- Carries the upper 24 ports of a patch panel and slides out rearward, so that the ports below can be wired.
- Datum: x centre, y from panel front, z from shelf underside; mm.
- Fixed rails: x 211 to 220.2, y 13.4 to 79, top at z -0.2, 1.21 thick. Walls x 211 to 212.2 rise past the shelf, y 3.5 to 11.
- Posts touch at z 0: (±213, 86), (±71, 24), (±71, 95). Self-clinching captive screws with 5.5 shanks stand over the first pair, and earth the shelf through it.
- Three boards, centres x 0 and ±142, 1.5 above the floor, on clinch nuts (hole 4.2) at ±15.88 and ±47.64 from each centre, y 46.
- Terminal blocks 13.4 wide, pitch 15.88, y 32: 100 N blows.
- Lower cables, 6.5 thick, leave over an edge at z -13.2.
- Own cables: 24, to be tied, 25 N.
- Width 450, depth 115 at most; face back at y 1.52.
- 20,000 a year.

The shelf must slide without separate runners and be stiff under a punch-down tool. It is one piece of 1.21 mm DC01 from a progressive die, powder coated with the holes for the clinch nuts and the captive screws masked: the screws must bite into bare steel to earth the shelf.

Each side edge curls into an open hem of 0.9 inner radius. Its 1.8 mm gap takes the 1.21 mm rail with room for coating on both, and its lower leg reaches about 3 mm under the rail, so the shelf cannot lift off. Overall width is 445. Notches 3 wide in the front edge let the fixed walls pass.

Dimples 1.5 high support the boards on both sides of each terminal block. Three 3 mm beads run across the floor, and a rear flange turns down to z -5.3, which stiffens the edge and leaves 7.9 for the lower cables.

T-shaped anchors, 25 at the port pitch, are cut in the floor for cable ties. Their closed openings keep the rear edge whole.

The model, in FreeCAD:

```python
"""Shelf."""

import math

import FreeCAD as App
import Part
from FreeCAD import Vector

PORTS, PORT_PITCH = 8, 15.88
GANG_PITCH = 142
WALL_XS = [(i - PORTS / 2) * PORT_PITCH for i in range(PORTS + 1)]
GANG_XS = [-GANG_PITCH, 0, GANG_PITCH]
FRAME_T, BEND_R = 1.52, 0.8
RELIEF_W = 2.4
SHELF_W, SHELF_R, DEPTH = 445, 8, 102
SHELF_T = 1.21
OUTER_R = BEND_R + SHELF_T
SHELF_FRONT, FLOOR_REAR = FRAME_T + OUTER_R, DEPTH - OUTER_R
ANCHORS, ANCHOR_FRONT, ANCHOR_REAR = 25, 72, 90
ANCHOR_W, ANCHOR_R = 13.4, 0.7
STEM_W, STEM_L, TEE_W, TEE_L = 5, 6, 9.4, 4
BEAD_W, BEAD_H, BEAD_R, BEAD_Y = 3, 3, 1, 65
MID_BEAD_L, END_BEAD_L, END_BEAD_X = 198, 94, 155
BEADS = [(-END_BEAD_X, END_BEAD_L), (0, MID_BEAD_L), (END_BEAD_X, END_BEAD_L)]
REAR_FLANGE_L, REAR_FLANGE_H, CORNER_R = 396, 6.5, 1
DIMPLE_D = 2.4
THUMB_X, THUMB_Y = 213, 86
CLINCH_HOLE = 4.2
CLINCH_H = 1.5
HEM_R, HEM_LEG, NOTCH_W = 0.9, 3.4, 3  # an open hem wraps round each of the fixed rails
FLOOR_X = SHELF_W / 2 - HEM_R - SHELF_T
WALL_X = 211
WALL_FRONT = 11
RAIL_FRONT = WALL_FRONT + RELIEF_W
RAIL_REAR = 79
RETAINER_HOLE = 5.5
SCREW_Y = 46
BLOCK_Y = 32
SCREW_AT = [(x, SCREW_Y) for x in WALL_XS[1::2]]
CLINCH_AT = [(gang + x, y) for gang in GANG_XS for x, y in SCREW_AT]
DIMPLE_AT = [(gang + x, BLOCK_Y) for gang in GANG_XS for x in WALL_XS]
THUMB_AT = [(-THUMB_X, THUMB_Y), (THUMB_X, THUMB_Y)]
ANCHOR_XS = [(i - (ANCHORS - 1) / 2) * PORT_PITCH for i in range(ANCHORS)]


def symmetric(*half):
    """An outline from its right half."""
    return [*half, *[(-x, *rest) for x, *rest in reversed(half)]]


def upright(shape):
    """The vertical edges of a plate."""
    return [e for e in shape.Edges if e.BoundBox.ZLength > SHELF_T / 2]


WALL_MID = WALL_X + SHELF_T / 2
STEM_END, TEE_END = ANCHOR_FRONT + STEM_L, ANCHOR_FRONT + STEM_L + TEE_L
ANCHOR_OUTLINE = symmetric((TEE_W / 2, TEE_END), (TEE_W / 2, STEM_END), (STEM_W / 2, STEM_END),
                           (STEM_W / 2, ANCHOR_FRONT), (ANCHOR_W / 2, ANCHOR_FRONT), (ANCHOR_W / 2, ANCHOR_REAR))

# A floor with a notch round each fixed wall
floor = Part.makeBox(2 * FLOOR_X, FLOOR_REAR - SHELF_FRONT, SHELF_T, Vector(-FLOOR_X, SHELF_FRONT, 0))
floor = floor.cut([
    Part.makeBox(NOTCH_W, RAIL_FRONT, SHELF_T, Vector(x - NOTCH_W / 2, 0, 0)) for x in (-WALL_MID, WALL_MID)
])
floor = floor.makeFillet(
    CORNER_R, [e for e in upright(floor) if abs(abs(e.CenterOfMass.x) - WALL_MID) < NOTCH_W]
)
floor = floor.makeFillet(SHELF_R, [e for e in upright(floor) if e.CenterOfMass.y > FLOOR_REAR - CORNER_R])

# Tie anchors
outline = [Vector(x, y, 0) for x, y in ANCHOR_OUTLINE]
opening = Part.Face(Part.makePolygon(outline + outline[:1])).extrude(Vector(0, 0, SHELF_T))
opening = opening.makeFillet(ANCHOR_R, upright(opening))
floor = floor.cut([opening.translated(Vector(x, 0, 0)) for x in ANCHOR_XS])

# Holes for the boards' clinch nuts and for the captive screws
holes = [Part.makeCylinder(CLINCH_HOLE / 2, SHELF_T, Vector(x, y, 0)) for x, y in CLINCH_AT]
holes += [Part.makeCylinder(RETAINER_HOLE / 2, SHELF_T, Vector(x, y, 0)) for x, y in THUMB_AT]
floor = floor.cut(holes)

# Hems along both sides
outer = Part.Arc(
    Vector(FLOOR_X, SHELF_FRONT, SHELF_T),
    Vector(FLOOR_X + HEM_R + SHELF_T, SHELF_FRONT, -HEM_R),
    Vector(FLOOR_X, SHELF_FRONT, -2 * HEM_R - SHELF_T),
).toShape()
leg = Part.makePolygon([
    Vector(FLOOR_X, SHELF_FRONT, -2 * HEM_R - SHELF_T),
    Vector(FLOOR_X - HEM_LEG, SHELF_FRONT, -2 * HEM_R - SHELF_T),
    Vector(FLOOR_X - HEM_LEG, SHELF_FRONT, -2 * HEM_R),
    Vector(FLOOR_X, SHELF_FRONT, -2 * HEM_R),
])
inner = Part.Arc(
    Vector(FLOOR_X, SHELF_FRONT, -2 * HEM_R),
    Vector(FLOOR_X + HEM_R, SHELF_FRONT, -HEM_R),
    Vector(FLOOR_X, SHELF_FRONT, 0),
).toShape()
end = Part.LineSegment(Vector(FLOOR_X, SHELF_FRONT, 0), Vector(FLOOR_X, SHELF_FRONT, SHELF_T)).toShape()
hem = Part.Face(Part.Wire([outer, *leg.Edges, inner, end])).extrude(Vector(0, RAIL_REAR - SHELF_FRONT, 0))

# Rear flange: a right-angled bend and its leg
COS_45 = math.sqrt(0.5)
REAR_X = -REAR_FLANGE_L / 2
outer = Part.Arc(
    Vector(REAR_X, FLOOR_REAR, SHELF_T),
    Vector(REAR_X, FLOOR_REAR + OUTER_R * COS_45, -BEND_R + OUTER_R * COS_45),
    Vector(REAR_X, DEPTH, -BEND_R),
).toShape()
leg = Part.makePolygon([
    Vector(REAR_X, DEPTH, -BEND_R),
    Vector(REAR_X, DEPTH, SHELF_T - REAR_FLANGE_H),
    Vector(REAR_X, DEPTH - SHELF_T, SHELF_T - REAR_FLANGE_H),
    Vector(REAR_X, DEPTH - SHELF_T, -BEND_R),
])
inner = Part.Arc(
    Vector(REAR_X, DEPTH - SHELF_T, -BEND_R),
    Vector(REAR_X, FLOOR_REAR + BEND_R * COS_45, -BEND_R + BEND_R * COS_45),
    Vector(REAR_X, FLOOR_REAR, 0),
).toShape()
end = Part.LineSegment(Vector(REAR_X, FLOOR_REAR, 0), Vector(REAR_X, FLOOR_REAR, SHELF_T)).toShape()
rear = Part.Face(Part.Wire([outer, *leg.Edges, inner, end])).extrude(Vector(REAR_FLANGE_L, 0, 0))
rear = rear.makeFillet(CORNER_R, [
    e for e in rear.Edges
    if e.CenterOfMass.z < SHELF_T - REAR_FLANGE_H + 0.01 and e.BoundBox.XLength < 0.01
])
floor = floor.fuse([hem, hem.mirror(Vector(0, 0, 0), Vector(1, 0, 0)), rear]).removeSplitter()

# Stiffening beads, and a dimple beside each terminal block, on which the board takes the punch-down tool's blow
pressed = [
    Part.makeCone(DIMPLE_D / 2 + CLINCH_H, DIMPLE_D / 2, CLINCH_H, Vector(x, y, 0)) for x, y in DIMPLE_AT
]
BEAD_ROOT = SHELF_T / 2  # a straight root below the slopes, lost in the floor
for x, length in BEADS:
    bead_l, bead_w = length + 2 * BEAD_H, BEAD_W + 2 * BEAD_H
    bead = Part.makeBox(bead_l, bead_w, BEAD_ROOT + BEAD_H, Vector(x - bead_l / 2, BEAD_Y - bead_w / 2, -BEAD_ROOT))
    bead = bead.makeFillet(BEAD_R + BEAD_H, upright(bead))
    bead = bead.makeChamfer(BEAD_H, [e for e in bead.Edges if e.BoundBox.ZMin > BEAD_H / 2])
    pressed.append(bead)

raised = [shape.translated(Vector(0, 0, SHELF_T)) for shape in pressed]
result = floor.fuse(raised).cut(pressed).removeSplitter()
Part.show(result)
```
